On the 35 mm core of a servo rotor, 71.5 mm long, sixteen arc magnets are bonded in two rows of eight. Each magnet is 35 mm long, spans 40° and lies between radii 17.53 and 20.5 mm, and one row must stand 7.5° round from the other so that their cogging cancels. The part sets that angle and the magnets' spacing while the glue cures, then stays in the rotor at up to 5,000 rpm and about 120 °C, under a band wound at 20.5 mm radius; 20,000 a year.

One piece sets both rows, so the 7.5° lies in a mould and not in a fixture that wears. It is a ring 1 mm thick between the rows, with eight fingers on each side; the two sets are turned 3.75° either way from the middle.

The magnets leave gaps of 5°, about 1.54 mm wide at the fingers' inner edge. A finger is 1.45 wide at its root, so it leaves less than 0.05 on each side, or about 0.15° of error. It is 2.5 high and 7 long: that guides the magnet's end, and the rest of the gap stays free for glue.

The ring's bore is 35.1, to slip over the core, and its outside 40.8, so the band bears on the magnets and not on plastic. PBT with 30% glass keeps its shape at 120 °C. Each half of the mould forms one row of fingers, which taper 0.6° so that they draw.

The part in CadQuery (millimetres):

```python
"""Magnet cage. A ring between the two rows, with a finger in each gap between magnets; z = 0 is its front face."""

import math
import cadquery as cq

TEETH, POLES = 12, 8
CORE_D = 35
MAGNET_D = 41
MAGNET_ROWS = 2
SKEW = 360 / math.lcm(TEETH, POLES) / MAGNET_ROWS  # the rows stand half a cog apart, so that their cogging cancels
CAGE_T, CAGE_PLAY, CAGE_FINGER = 1, 0.1, (2.5, 1.45, 7)  # spaces the magnets and sets the skew

inner, (high, wide, long) = (CORE_D + CAGE_PLAY) / 2, CAGE_FINGER
ring = cq.Workplane("XY").circle(MAGNET_D / 2 - CAGE_PLAY).circle(inner).extrude(CAGE_T)
fingers = (
    cq.Workplane("XY", origin=(0, 0, CAGE_T))
    .polarArray(inner + CAGE_PLAY + high / 2, 180 / POLES + SKEW / 2, 360, POLES)
    .rect(high, wide)
    .extrude(long, taper=0.6)
)
# turned over about the ring's middle, the same fingers stand on the front face with the opposite skew
cage = ring.union(fingers).union(fingers.rotate((0, 0, CAGE_T / 2), (1, 0, CAGE_T / 2), 180))

result = cage
```
